Wherever an M6 bolt crosses a 25 mm square tube with a 1.2 mm wall, something inside must carry the clamping force, or the tube caves in. One wall of the tube has a 10.1 mm hole and the opposite wall a 6.6 mm hole in line with it; the bolt is tightened to 4 N m, and its 12 mm washer or a neighbouring part covers the larger hole. The joints belong to a wearable frame used in the dry, a few of them with an M5 stud in a 5.5 mm hole instead of the bolt, and 92 of these parts go into a year's production.

At 4 N m an M6 bolt pulls about 4 / (0.2 × 0.006) = 3.3 kN. A ring of 10 mm precision tube with a 1.5 mm wall has 40 mm² of section, so it carries that at 83 MPa, well within S235. Its 7 mm bore clears the bolt.

The outside passes the 10.1 mm hole with 0.1 mm to spare, yet is too large for the 6.6 mm hole opposite, so the spacer stops on the inside of that wall. Its length follows: 25 − 1.2 = 23.8 mm, flush with the outer face. The saw stop is set short rather than long, because a thin wall springs down onto a short spacer, while a long one would keep the washer off the tube. Sawing, tumbling and zinc plating are all it needs.

The part in build123d (millimetres):

```python
"""Small crush spacer."""

from build123d import *

SMALL, LARGE = 25, 30
WALL = {SMALL: 1.2, LARGE: 2}
CRUSH_D = 10
CRUSH_WALL = 1.5
CRUSH_LENGTH = SMALL - WALL[SMALL]  # sawn short rather than long: the wall springs down onto it


def tube_length(d, wall, length):
    with BuildPart() as part:
        with BuildSketch():
            Circle(d / 2)
            Circle(d / 2 - wall, mode=Mode.SUBTRACT)
        extrude(amount=length)
    return part.part


with BuildPart() as spacer:
    add(tube_length(CRUSH_D, CRUSH_WALL, CRUSH_LENGTH))

result = spacer.part
```
